The sweeper's bumper is a block of soft foam that must come off in one piece with two screws. We need the backing to which the foam is glued.

All positions are from its centre, seen from the front. The foam has a pocket for it, 334 × 108 mm at the mouth with 20 mm corner radii, narrowing by less than 1 mm a side. Behind it stands a steel beam, 290 mm wide and 60 mm high, with M6 screws 19 mm above and below the centre; their threads must be in your part. The foam is hollowed 16 mm wide and 8 mm deep there. The lead of a touch sensor passes back 110 mm to the right and 40 mm up, and needs 14 mm.

A collision presses on the foam with up to 800 N. Rain collects behind it. 100 a year.

The beam carries the load, so this piece only has to spread it and give the glue a surface. I laser-cut it from 2 mm aluminium 5052-H32, which lasts in the wet without paint.

At 330 × 104 mm, with 20 mm corners, it drops into the foam's pocket with more than 1 mm to spare all round.

It overhangs the beam by 22 mm above and below. Spread over the plate, 800 N bends that strip with only about 9 MPa.

A 2 mm sheet is too thin for a useful M6 thread. Two 8.7 mm holes therefore take clinch nuts, pressed in from the foam's side, and the back stays flat on the beam.

The 14 mm hole for the lead passes 3 mm above the beam's edge.

The part in CadQuery (millimetres):

```python
"""Bumper plate."""

import cadquery as cq

EDGE_LEAD_AT = (110, 40)
BUMPER_PLATE = (330, 104, 2)
BUMPER_SCREWS = [(0, -19), (0, 19)]

result = (
    cq.Workplane("XY")
    .box(*BUMPER_PLATE, centered=(True, True, False))
    .edges("|Z")
    .fillet(20)
    .cut(cq.Workplane("XY").pushPoints(BUMPER_SCREWS).circle(8.7 / 2).extrude(BUMPER_PLATE[2]))
    .cut(cq.Workplane("XY").pushPoints([EDGE_LEAD_AT]).circle(14 / 2).extrude(BUMPER_PLATE[2]))
)
```
